The rear tendon pulls on this housing, which closes the back of a tension sensor. From the sensor's ring, the datum, a spigot 13.35 mm in diameter stands 4.8 mm back, with two M1.6 threads 2.1 mm behind the ring, 60° either side of the socket's direction. They take countersunk micro screws JCIS 10-70 M1.6x2.5, whose heads are 2.4 mm across and 0.5 mm high. A circuit board lies flush in the spigot's end, with low parts behind it. The socket, on a 7.4 mm wide tab, opens sideways just over 5.4 mm from the axis, and its lead is already plugged in when the housing goes on. The tendon is 0.5 mm rope on the axis, stopped by a ferrule 1.8 mm across and 2 mm long, at up to 30 N. A rig cradle is held to the back by two M2 screws 8 mm apart, square to the socket's direction. Keep within 15.4 mm diameter. Make 20 a year.

The plugged lead decides the shape: a closed window could not pass over it, so the slot is 7.6 mm wide and open at both ends, from 5.4 mm off the axis outward. Fingers or tweezers can then reach the plug.

The rest is a cup turned from aluminium 7075, 15 mm across and 9.1 mm long. Its 13.4 mm bore slides on the spigot and leaves a 0.8 mm wall, enough to sink the heads of the two M1.6 screws. The bore is 6.8 mm deep, which leaves 2 mm behind the board.

The back is 2.3 mm thick, for nearly six turns of M2 thread in each cradle hole. In its middle a pocket 2 mm across and 1.5 mm deep takes the ferrule and leaves a 0.8 mm web. The ferrule stands 0.5 mm out of it, so parts on the middle of the board have 1.5 mm. At 30 N the ferrule presses on the web with about 14 MPa. The rope leaves by a 0.7 mm hole, flared to 1.1 mm.

The model, in FreeCAD:

```python
"""Sensor cup; x runs back from the sensor's ring, and y toward the socket. The slot on the socket's side is open at both ends: the cup goes on over the plugged lead, and the plug can be gripped."""

from math import cos, radians, sin

import FreeCAD as App
import Part
from FreeCAD import Vector

wire_hole_d, wire_mouth_d = 0.7, 1.1
cup_d = 15
sensor_len = 20.5
sensor_edge = 0.3
plate_t, sensor_gap, ring_len = 4, 0.2, 7.2
cup_len = sensor_len - plate_t - sensor_gap - ring_len
spigot_d = 13.4
cup_screw_x = 2.1
cup_screw_angles = (-60, 60)
cup_back = 2.3
cradle_d = 2
cradle_z = 4
ferrule_hole_d = 2
ferrule_web = 0.8
board_play = 0.2
tab_w = 7.4
slot_w, slot_y = tab_w + board_play, 5.4  # the socket's mouth stands just proud of the slot's floor
small_clear = 1.7
flush_len = 2.5
sink_d = 2.6


def half_section(*corners):
    """The half section of a round piece, from corners (x, diameter)."""
    points = [Vector(x, d / 2, 0) for x, d in corners]
    return Part.Face(Part.makePolygon(points + points[:1]))


def radial(angle):
    """The direction square to the tendon at that angle from the socket's direction."""
    return Vector(0, cos(radians(angle)), sin(radians(angle)))


cup = half_section(
    (0, spigot_d),
    (cup_len - cup_back, spigot_d),
    (cup_len - cup_back, ferrule_hole_d),
    (cup_len - ferrule_web, ferrule_hole_d),
    (cup_len - ferrule_web, wire_hole_d),
    (cup_len - (wire_mouth_d - wire_hole_d) / 2, wire_hole_d),
    (cup_len, wire_mouth_d),
    (cup_len, cup_d - 2 * sensor_edge),
    (cup_len - sensor_edge, cup_d),
    (sensor_edge, cup_d),
    (0, cup_d - 2 * sensor_edge),
).revolve(Vector(0, 0, 0), Vector(1, 0, 0), 360)

cup = cup.cut(Part.makeBox(cup_len, cup_d, slot_w, Vector(0, slot_y, -slot_w / 2)))

for a in cup_screw_angles:
    point = Vector(cup_screw_x, 0, 0) + radial(a) * (cup_d / 2)
    inward = radial(a) * -1
    cup = cup.cut(Part.makeCylinder(small_clear / 2, flush_len, point, inward))
    cup = cup.cut(Part.makeCone(sink_d / 2, 0, sink_d / 2, point, inward))

for z in (-cradle_z, cradle_z):
    cup = cup.cut(Part.makeCylinder(cradle_d / 2, cup_back, Vector(cup_len, 0, z), Vector(-1, 0, 0)))

result = cup.removeSplitter()
Part.show(result)
```
